This frame of a boot-worn rope clamp, 8,000 a year, works in wet and mud and traps 8 to 13 mm rope in a channel, while the rope spreads channel and cam pivot with 2,100 N in the rope's plane. From the top of the channel's axis (x to the toe, y up, mm), a 6.9 mm pivot pin crosses at (45.5, -3.5), supported on both sides of a 14.5 mm hub; flush 5 mm rivets at (26.5, -26.5) and (47.5, -26) hold a plate behind, which 16 mm webbing leaves at (14.5, -41). The cam's corner stands at x = 13 when stopped, where the rope must stay in, and at x = 37 when parked, where it must pass; a lever and a spring bear in a half-round hollow of 7.5 mm radius, its axis 4 mm beyond the pivot and leaning 27.5° to the heel.

Channel, hollow and both pivot supports can come from one plate with two half-round folds, which suits a progressive die. The material is 6061, folded annealed at 7.5 mm inside radius, then heat treated to T6 (240 MPa yield) and anodised.

The rope pulls 10 mm in front of the middle of the back wall, so 2,100 N makes 21 N m. Through the 7 mm pivot bore 35.6 mm of wall is left. At 5 mm thick that gives 153 MPa with the tension; at 4 mm it would be 225.

The flap ends about 21 mm past the channel's axis. It overlaps the stopped cam, and leaves about 16 mm for the rope when the cam is parked. The lower edge is notched for the webbing. The rivet holes are countersunk from inside so that the cam passes, and lie between flap and ear, where a straight tool reaches them. Rims are rounded 0.4 mm.

CAD program (FreeCAD, mm):

```python
"""Body."""

import FreeCAD as App
import Part
from FreeCAD import Vector
from math import cos, pi, radians, sin, tan

EDGE_R = 0.4
CHANNEL = 15  # takes EN 1891 and EN 892 rope of 8 to 13 mm
WALL = 5
INNER, OUTER = CHANNEL / 2, CHANNEL / 2 + WALL
K_FACTOR = 0.43
NEUTRAL = INNER + K_FACTOR * WALL
CURL = pi * NEUTRAL  # flat length of a fold, which is one half circle
PIVOT, FOLD_SLANT, FOLD_OFFSET = (45.5, -3.5), 27.5, 4
CHANNEL_FOLD = App.Placement(Vector(0, 0, 0), App.Rotation(Vector(0, 0, 1), 180))
PIVOT_FOLD = App.Placement(Vector(*PIVOT, 0), App.Rotation(Vector(0, 0, 1), FOLD_SLANT)) * App.Placement(
    Vector(FOLD_OFFSET, 0, 0), App.Rotation()
)
BEYOND = Part.makeBox(200, 200, 200, Vector(0, -100, -100))  # the far side of a fold's line
TOP = (3, 0, 60)
FLAP = [(0, 0, 60), (22.5, -2.5, 10), (20.5, 39, 17), (3, 50.5, 30), (-CURL / 2, 53.5, 60)]
NOTCH = [(5, -53, 3), (5.5, -39.5, 7), (24, -35.5, 30)]  # makes way for the sole strap
CHEEK = (54, -36, 12)
BROW = (-CURL / 2, 8.5, 30)
EAR = [(-CURL * 0.65, -23.5, 30), (7.2, -20, 5), (11, 6.5, 7.5), BROW]
PIVOT_D = 7
RIVETS, RIVET_HOLE = [(26.5, -26.5), (47.5, -26)], 5.2  # flush, so that the cam passes; the anvil reaches both between flap and ear
RIVET_HEAD = 8.8
RIVET_CONE = 80


def moved(shape, placement):
    shape = shape.copy()
    shape.Placement = placement * shape.Placement
    return shape


def outline(corners):
    points = [Vector(x, y, 0) for x, y, _ in corners]
    arcs = []
    for i, (_, _, r) in enumerate(corners):
        corner = points[i]
        back = (points[i - 1] - corner).normalize()
        ahead = (points[(i + 1) % len(points)] - corner).normalize()
        half = back.getAngle(ahead) / 2
        reach = r / tan(half)
        middle = corner + (back + ahead).normalize() * (r / sin(half) - r)
        arcs.append(Part.Arc(corner + back * reach, middle, corner + ahead * reach))
    edges = []
    for i, arc in enumerate(arcs):
        edges.append(Part.makeLine(arcs[i - 1].EndPoint, arc.StartPoint))
        edges.append(arc.toShape())
    return Part.Face(Part.Wire(edges))


def body_corners():
    """The body before folding."""
    flap, ear = (
        [(*tuple(fold.multVec(Vector(CURL + x, y, 0)))[:2], r) for x, y, r in end]
        for fold, end in ((CHANNEL_FOLD, FLAP), (PIVOT_FOLD, EAR))
    )
    return [TOP, *flap, *NOTCH, CHEEK, *ear]


def folded(blank, fold, steps=28):
    """What lies beyond a fold's line, turned through 180 degrees."""
    flat = moved(blank, fold.inverse())
    near, far = NEUTRAL - 0.75 * WALL, NEUTRAL + 0.75 * WALL
    sections = []
    for t in (i / steps for i in range(steps + 1)):  # the blank's edges, wrapped
        line = Part.makeLine(Vector(CURL * t, -99, 0), Vector(CURL * t, 99, 0))
        span = [v.Y for v in flat.common(line).Vertexes]
        low, high = min(span), max(span)
        a = pi * (t - 0.5)
        corners = [(far, low), (far, high), (near, high), (near, low), (far, low)]
        sections.append(Part.makePolygon([Vector(r * cos(a), y, r * sin(a)) for r, y in corners]))
    tube = Part.makeCylinder(OUTER, 2 * 99, Vector(0, 0, -99))
    tube = tube.cut(Part.makeCylinder(INNER, 2 * 99, Vector(0, 0, -99)))
    tube = tube.rotated(Vector(0, 0, 0), Vector(0, 1, 1), 180)  # along y, with its seam away from the bend
    bend = Part.makeLoft(sections, True, False, False, 8).common(tube)
    plate = flat.extrude(Vector(0, 0, WALL))
    turned = moved(plate, App.Placement(Vector(CURL, 0, OUTER), App.Rotation(Vector(0, 1, 0), 180)))
    end = turned.cut(BEYOND)  # flap or ear
    return moved(bend.fuse(end), fold)


def is_rim(face):
    if isinstance(face.Surface, Part.BSplineSurface):
        return True
    u0, u1, v0, v1 = face.ParameterRange
    normal = face.normalAt((u0 + u1) / 2, (v0 + v1) / 2)
    return abs(normal.z) < 0.001 and abs(face.CenterOfMass.z) > INNER


blank = outline(body_corners())
folds = [folded(blank, fold) for fold in (CHANNEL_FOLD, PIVOT_FOLD)]
body = blank.extrude(Vector(0, 0, WALL))  # back wall
body = moved(body, App.Placement(Vector(0, 0, -OUTER), App.Rotation()))
body = body.cut(moved(BEYOND, CHANNEL_FOLD)).cut(moved(BEYOND, PIVOT_FOLD))
for part in folds:
    body = body.fuse(part)
rim_edges = [
    e
    for face in body.Faces
    if is_rim(face)
    for e in face.Edges
    if abs(abs(e.CenterOfMass.z) - (INNER + OUTER) / 2) > 0.01  # not those across the wall
]
body = body.makeFillet(EDGE_R, rim_edges)
body = body.cut(Part.makeCylinder(PIVOT_D / 2, 2 * OUTER, Vector(*PIVOT, -OUTER)))
for x, y in RIVETS:
    hole = Part.makeCylinder(RIVET_HOLE / 2, WALL, Vector(x, y, -OUTER))
    depth = RIVET_HEAD / 2 / tan(radians(RIVET_CONE / 2))
    head = Part.makeCone(RIVET_HEAD / 2, 0, depth, Vector(x, y, -INNER), Vector(0, 0, -1))
    body = body.cut(hole).cut(head)

result = body
Part.show(result)
```
